- Cools an 8 W computer module inside a drone and carries its blower.
- Datum: the module's centre, x across, y toward the tail, heights from the sink's underside, in mm.
- Module: 36 by 70, with M2 screw points on 30 by 64. Sockets line its long edges.
- A thermal pad, 24 by 24, touches the underside from y 1 to 25.
- Blower: 25 by 25 by 7, centred at y -13, blowing toward the tail from a mouth at x -11 to 6.5. Its M2 screws are at (10, -3) and (-10, -23).
- Two canopy bosses, 5 across, hang at x ±13.6, y 29, down to a height of 4.3. Above 9.5 they widen.
- Air inside may reach 35 °C or more.
- 150 a year.

The blower sends air straight aft, so straight fins behind it are the natural form. I mill them with the plate from 6061-T6 in one set-up.

The plate is 2 mm thick and covers the module out to its four screws. Between them it narrows to 26 mm, which leaves most of the side sockets open from above.

Seven fins stand 7 mm high, as high as the blower, from y 1 to 33. They are 1 mm thick with 2.4 mm gaps, which a 2 mm cutter can reach. Their outer faces lie at x ±10.7, against the canopy's bosses at 11.1. An eighth fin at this pitch would hit them.

The blower's mouth ends at x 6.5, so it feeds only five of the six gaps. Their walls and floors give about 26 cm²; I don't count the sixth gap and the outer faces. At an assumed 50 W/m²K, 8 W raises them some 61 K over the air, to about 96 °C when the air inside is at 35 °C, which a test must confirm.

As drawn that is too hot: many computer modules slow down from 80 to 85 °C, and the chip is hotter than the fins. The fins must stand closer: eleven of them, 0.8 mm thick at a pitch of 2 mm, their 1.2 mm gaps sawn in a second set-up. Their outer faces then lie at x ±10.4, still clear of the bosses. The mouth feeds eight of these gaps, with about 39 cm², and the same sum gives some 41 K, or about 76 °C. The test must be run on these fins, against the limit of the module's maker.

The part in CadQuery (millimetres):

```python
"""Heat sink."""

import cadquery as cq

COMPUTER_SIZE = (36, 70)
COMPUTER_HOLES = (30, 64)
SINK_T = 2
FIN_H = 7
FIN_T = 1
FIN_PITCH = 3.4
FINS = 7
FIN_Y = (1, 33)
SINK_WAIST = (13, 23)
BLOWER_Y = -13
BLOWER_HOLES = 20
SIDES = (1, -1)


def both(half):
    """A symmetric outline from its +x half."""
    return [*half, *((-x, y) for x, y in reversed(half))]


def corners(x, y):
    return [(x, y), (-x, y), (-x, -y), (x, -y)]


COMPUTER_SCREWS = corners(COMPUTER_HOLES[0] / 2, COMPUTER_HOLES[1] / 2)
BLOWER_SCREWS = [(side * BLOWER_HOLES / 2, BLOWER_Y + side * BLOWER_HOLES / 2) for side in SIDES]


def sink_plate():
    (x, y), (waist, reach) = (size / 2 for size in COMPUTER_SIZE), SINK_WAIST
    return (
        cq.Workplane("XY")
        .polyline(both([(x, -y), (x, waist - x - reach), (waist, -reach), (waist, reach), (x, reach + x - waist), (x, y)]))
        .close()
        .extrude(SINK_T)
        .edges("|Z")
        .filter(lambda e: abs(e.Center().x) > waist + 1)
        .fillet(2)
        .edges("|Z")
        .filter(lambda e: abs(abs(e.Center().x) - waist) < 0.01)
        .fillet(7)
    )


holes = (
    cq.Workplane("XY")
    .pushPoints(COMPUTER_SCREWS)
    .circle(2.4 / 2)
    .extrude(SINK_T)
    .pushPoints(BLOWER_SCREWS)
    .circle(2 / 2)
    .extrude(SINK_T)
)

fins = (
    cq.Workplane("XY", origin=(0, sum(FIN_Y) / 2, SINK_T))
    .rarray(FIN_PITCH, 1, FINS, 1)
    .rect(FIN_T, FIN_Y[1] - FIN_Y[0])
    .extrude(FIN_H)
)

result = sink_plate().cut(holes).union(fins)
```
